A drone's battery cover, a round plastic dome, tips up about a hinge at its rim. This is the half fixed to the dome. Heights are from the deck, radii from the dome's axis.

- Hinge axis: level, at radius 210, height 7.5. Pin 4 mm, 30 mm long, grooved in its middle; it must be tight here and turn in the other half.
- The other half has knuckles 14.4 mm apart, and between them a floor 3 mm above the deck.
- Dome skin, 1.6 mm thick: radius 199.7 at height 11, 197.5 at 26, 196 at 33, round in plan. Two M3 screws at height 26, 10 mm to each side.
- The dome stops at 90° open. It weighs 0.5 kg, centred about 90 mm above the hinge axis when shut. A wire stay from the battery tray to the dome's crown is taut at 90° too, and takes a push or a gust off the hinge.
- Sun, spray, 40 °C.
- 240 a year.

The pad must follow a doubly curved skin, and 240 a year don't pay for a mould, so I print it in PA12 powder. The pad is 30 mm wide, runs from 11 to 33 mm height and is 3 mm thick, with its back cut to the dome's own shape.

The knuckle is 14 mm wide, which leaves 0.4 mm in the gap, with a 4 mm outside radius. Its bore is reamed to 3.97 mm, so the 4 mm pin sits tight and turns in the other half.

The stop is built in. A heel on the leaf stands 4.5 mm outside the axis and comes down flat on the 3 mm floor at 90°. Open, the dome leans on it with 4.9 N x 90 mm = 0.44 N m. At about 7.5 mm from the axis that is 60 N on 3 x 14 mm, or 1.4 MPa.

The model, in OpenSCAD:

```openscad
// Hinge leaf. On the dome's skin; its heel meets the floor of the hinge's other half when the dome is open at 90 degrees.

$fn = 96;

M3_CLEAR = 3.4;
DOME_R = 200;
DOME_H = 190;
DOME_ARC = 204;
LIP_R = 204;
LIP_H = 4;
LIP_GAP = 0.12;
LIP_BLEND = 7;
CROWN_R = 34;
HINGE_R = 210;
HINGE_Z = 7.5;
HINGE_W = 30;
KNUCKLE_R = 4;
KNUCKLE_W = 14;
LEAF_T = 3;
LEAF_LOW = 11;
LEAF_HIGH = 33;
LEAF_SCREW_Z = 26;
LEAF_SCREW_Y = 10;
LEAF_BORE = 3.97;

SECTOR = 12;      // degrees of the dome behind the leaf
SECTOR_TOP = 15;  // degrees up the dome's arc, above the leaf

// Where the dome's arc starts, over the lip, and its centre.
function arc_start(inset) = [DOME_R - inset, LIP_H + 4 - inset / 3];
function arc_centre(inset) =
    let (a = arc_start(inset),
         b = [CROWN_R, DOME_H - inset],
         chord = b - a,
         r = DOME_ARC - inset,
         away = sqrt(r * r - chord * chord / 4))
    (a + b) / 2 + [-chord[1], chord[0]] / norm(chord) * away;

function skin_r(z) =
    let (c = arc_centre(0))
    c[0] + sqrt(pow(DOME_ARC, 2) - pow(z - c[1], 2));

// The dome's section behind the leaf, `inset` under its skin.
module dome_section(inset) {
    c = arc_centre(inset);
    from = arc_start(inset) - c;
    low = atan2(from[1], from[0]);
    steps = 20;
    curve = [for (i = [0 : steps])
        let (a = low + (SECTOR_TOP - low) * i / steps)
        c + (DOME_ARC - inset) * [cos(a), sin(a)]];
    blend = LIP_BLEND + inset;

    offset(r = -blend) offset(delta = blend)
        polygon(concat(
            [[DOME_R - 20, LIP_GAP],
             [LIP_R - inset, LIP_GAP],
             [LIP_R - inset - 0.3, LIP_H - inset / 3]],
            curve,
            [[DOME_R - 20, curve[steps][1]]]));
}

module dome_body(inset = 0) {
    rotate([0, 0, -SECTOR / 2])
        rotate_extrude(angle = SECTOR, $fn = 720)
            dome_section(inset);
}

// A place on the dome's skin: x down the slope, z outward.
module on_skin(z) {
    translate([skin_r(z), 0, z])
        rotate([0, 90 - atan2(skin_r(z - 1) - skin_r(z + 1), 2), 0])
            children();
}

LEAF_TURN = LEAF_SCREW_Y / DOME_R * 180 / PI;

heel = HINGE_Z - LEAF_T;

module knuckle() {
    rotate([90, 0, 0])
        linear_extrude(KNUCKLE_W, center = true) {
            translate([HINGE_R, HINGE_Z])
                circle(KNUCKLE_R);
            polygon([
                [HINGE_R + KNUCKLE_R, HINGE_Z],
                [HINGE_R + heel, HINGE_Z + 6],
                [HINGE_R + heel, HINGE_Z + 9],
                [DOME_R - 2, HINGE_Z + 13],
                [DOME_R - 2, LEAF_LOW],
                [HINGE_R - KNUCKLE_R, HINGE_Z]
            ]);
        }
}

module plate() {
    intersection() {
        translate([DOME_R - 10, 0, (LEAF_LOW + LEAF_HIGH) / 2])
            rotate([90, 0, 90])
                linear_extrude(20)
                    offset(r = 3)
                        square([HINGE_W - 6, LEAF_HIGH - LEAF_LOW - 6], center = true);
        dome_body(-LEAF_T);
    }
}

difference() {
    union() {
        knuckle();
        plate();
    }
    dome_body();
    translate([HINGE_R, 0, HINGE_Z])
        rotate([90, 0, 0])
            cylinder(h = 2 * HINGE_W, r = LEAF_BORE / 2, center = true);
    for (turn = [-LEAF_TURN, LEAF_TURN])
        rotate([0, 0, turn])
            on_skin(LEAF_SCREW_Z)
                cylinder(h = 10, r = M3_CLEAR / 2, center = true);
}
```
